On a welding robot, an insulating disc of laminate hangs under a tubular extension. We need the metal piece between the two, 200 a year.

Angles are about the common axis.
- Above: a flat flange, 100 mm across. Its four M5 screws, on an 84 mm circle at 0°, 90°, 180° and 270°, reach 7 mm down. Two 4 mm dowels, 25 mm from the axis at 45° and 225°, stand out by 6.5 mm; their distance may stray a little. Nothing may stand above your top face.
- Below: the laminate, 78 mm across, with a 30 mm bore. It has M5 threads, 10 mm deep, on a 46 mm circle at 0°, 90°, 180° and 270°, and two slots at 90° and 270°, 20 mm wide and 6.3 deep, that run outward from 32 mm. The slots' inner corners have a radius of 3.2 mm.

Torch and holder weigh up to 3 kg. The wrist can twist the joint with 57 N m.

Twist is the hard part. Four M5 screws at 4 N m clamp with about 4 kN each, and at 23 mm radius with a friction of 0.15 they hold 55 N m, just short of 57. Two dogs in the laminate's slots take the rest. They are 6 mm high and 19.96 wide. Only 1.5 mm of each flank is flat, so they back up the clamping and can't replace it.

The disc is turned from 6061, 98 mm across, and milled round the dogs. At 7 mm thick it gives the flange's screws their full 7 mm of thread. The screws into the laminate are countersunk, so the top stays flat.

A 29.92 mm spigot, 3 mm high, centres the laminate. One dowel enters a round hole. The other enters a slot that points at the first, so a stray distance doesn't jam it.

The model, in CadQuery:

```python
"""Coupling disc."""

import math
import cadquery as cq

THREAD, CLEAR = 5, 5.5
COUNTERSINK = 2.24 * THREAD
CLOSE = 0.02
SLIP = 0.04
POST_DOWELS = 50                    # between the two that locate each of the extension's flanges, inside the tube
LOWER_FLANGE, LOWER_CIRCLE, COUPLING = 100, 84, 7
INSULATOR = 78
DOG, DOG_AT = (20, 6), 33           # the coupling disc's two dogs that key the insulator: width and height, and their distance from the axis
COUPLING_CIRCLE = 46
TORCH_DOWEL = (4, 12)
DOWEL_SLOT = 1                      # between the centres of the slot for the first dowel of a pair


def polar(radius, angle):
    return (radius * math.cos(math.radians(angle)), radius * math.sin(math.radians(angle)))


LOWER_DOWELS = [polar(POST_DOWELS / 2, 45 + a) for a in (0, 180)]       # pressed into the extension's flanges


def dogs(width, start):
    """Two opposite bars that reach out from that distance."""
    bar = (
        cq.Workplane("XY")
        .center(0, start + 10)
        .rect(width, 20)
        .extrude(-DOG[1])
        .edges("|Z")
        .fillet(3.2)
        .intersect(cq.Workplane("XY").circle(INSULATOR / 2).extrude(-DOG[1]))
    )
    return bar.union(bar.rotate((0, 0, 0), (0, 0, 1), 180))


def make_coupling():
    disc = (
        cq.Workplane("XY")
        .circle(LOWER_FLANGE / 2 - 1)
        .extrude(COUPLING)
        .faces("|Z")
        .edges()
        .chamfer(0.5)
        .union(cq.Workplane("XY").circle(15 - SLIP).extrude(-3))
        .union(dogs(DOG[0] - SLIP, DOG_AT))
    )

    # The second dowel of a pair locates a piece in a hole. The first only clocks it, in a slot that points at the second, so their distance may stray.
    slot = (
        cq.Workplane("XY")
        .pushPoints(LOWER_DOWELS[:1])
        .slot2D(DOWEL_SLOT + TORCH_DOWEL[0] + CLOSE, TORCH_DOWEL[0] + CLOSE, 45)
        .extrude(COUPLING)
    )

    return (
        disc.cut(slot)
        .faces(">Z")
        .workplane(origin=(0, 0, COUPLING))
        .polarArray(LOWER_CIRCLE / 2, 0, 360, 4)
        .hole(THREAD)
        .faces(">Z")
        .workplane(origin=(0, 0, COUPLING))
        .polarArray(COUPLING_CIRCLE / 2, 0, 360, 4)
        .cskHole(CLEAR, COUNTERSINK, 90)
        .faces(">Z")
        .workplane(origin=(0, 0, COUPLING))
        .pushPoints(LOWER_DOWELS[1:])
        .hole(TORCH_DOWEL[0])
    )


result = make_coupling()
```
